A micro servo with its shaft pointing down drives a gripper finger through this gear, with 50 N mm lasting and 130 N mm at stall. The shaft's end face is the datum, z up: the 21-tooth spline, 4.8 mm over its teeth and 4.3 mm at the root, is free up to z = 3.3, where the servo's case begins, and has an M2 thread inside; the acrylic finger, a 13-tooth gear of module 2 and 20° without profile shift, lies from z = -3.3 to 1.7 with its axis 20.8 mm away. A plate above starts at z = 2.3 and has a 12 mm hole round the shaft, and another plate lies below z = -3.8, with a 6 mm hole on the shaft's axis for a screw's head and its driver. It should gear the servo down as far as the distance allows; 200 a year.

Fewer teeth gear down more, but six would stay in contact over only 5.6 mm, less than the 5.9 mm base pitch. Seven give 13/7. Without profile shift the distance would be 20 mm; a shift of 0.5 fills the gap and thickens the roots. At the full 20 mm tip diameter the flanks would meet in a point, so I stop at 19.3 mm, which leaves a 0.5 mm land.

Acetal runs dry against acrylic. The blank is turned from rod, the spline is broached, and a stock hob cuts the teeth, so no special gear tool is needed.

The 4 mm face stays within the finger's thickness and clear of both plates. An 8 mm hub rises into the upper plate's hole, to give the spline 3 mm of depth. The socket has 0.05 mm of play, a lead-in and a 5.1 mm relief where the broach runs out, so the shaft seats on the 2.6 mm floor. An M2 screw passes through that floor.

The model, in CadQuery:

```python
"""Pinion. Its lower face lies at z = 0, so the brief's datum, the shaft's end face, is at z = 2.6 here."""

import math
import cadquery as cq


def polar(radius, degrees):
    return (radius * math.cos(math.radians(degrees)), radius * math.sin(math.radians(degrees)))


M2_CLEAR = 2.2
MODULE, PRESSURE_ANGLE, BACKLASH = 2, 20, 0.15  # teeth
PINION_TEETH = 7
PINION_SHIFT = 0.5
PINION_D = 19.3
PINION_FACE = 4
PINION_HUB_D = 8
PINION_FLOOR = 2.6
SPLINE_PLAY, SPLINE_CHAMFER, RELIEF_D, RELIEF_W = 0.05, 0.4, 5.1, 0.7  # the broach runs out in a relief, so the shaft's end seats on the floor
SPLINE_D = 4.8
SPLINE_ROOT = 4.3
SPLINE_TEETH = 21
SPLINE_DEEP = 3
PINION_L = PINION_FLOOR + SPLINE_DEEP


def involute_teeth(teeth, shift, tip_r, angles):
    """Edges of teeth centred at the given angles, each with the round root that follows it."""
    pitch_r = MODULE * teeth / 2
    base_r, root_r = pitch_r * math.cos(math.radians(PRESSURE_ANGLE)), pitch_r + MODULE * (shift - 1.25)
    thick = MODULE * (math.pi / 2 + 2 * shift * math.tan(math.radians(PRESSURE_ANGLE))) - BACKLASH

    def involute(r):
        angle = math.acos(base_r / r)
        return math.tan(angle) - angle

    flank = [(r, math.degrees(thick / 2 / pitch_r + involute(pitch_r) - involute(r))) for r in (base_r + (tip_r - base_r) * k for k in (0, 0.15, 0.35, 0.65, 1))]
    pitch = 360 / teeth
    for angle in angles:
        rising, falling = [polar(r, angle - half) for r, half in flank], [polar(r, angle + half) for r, half in flank[::-1]]
        for points in (rising[:3], rising[2:], (rising[-1], polar(tip_r, angle), falling[0]), falling[:3], falling[2:]):
            yield points
        yield (falling[-1], polar(root_r, angle + pitch / 2), polar(base_r, angle + pitch - flank[0][1]))


def spline_outline(play=0):
    return [polar(((SPLINE_D, SPLINE_ROOT)[k % 2] + play) / 2, 180 * k / SPLINE_TEETH) for k in range(2 * SPLINE_TEETH)]


teeth = list(involute_teeth(PINION_TEETH, PINION_SHIFT, PINION_D / 2, [360 * k / PINION_TEETH for k in range(PINION_TEETH)]))
outline = cq.Workplane("XY").moveTo(*teeth[0][0])
for _, middle, end in teeth:
    outline = outline.threePointArc(middle, end)

hub = cq.Workplane("XY").circle(PINION_HUB_D / 2).extrude(PINION_L)
relief = cq.Workplane("XY", origin=(0, 0, PINION_FLOOR)).circle(RELIEF_D / 2).extrude(RELIEF_W)

result = (
    outline.close()
    .extrude(PINION_FACE)
    .union(hub)
    .faces(">Z")
    .workplane(origin=(0, 0, PINION_L))
    .cskHole(M2_CLEAR, SPLINE_ROOT + 2 * SPLINE_CHAMFER, 90)
    .polyline(spline_outline(SPLINE_PLAY))
    .close()
    .cutBlind(-SPLINE_DEEP)
    .cut(relief)
)
```
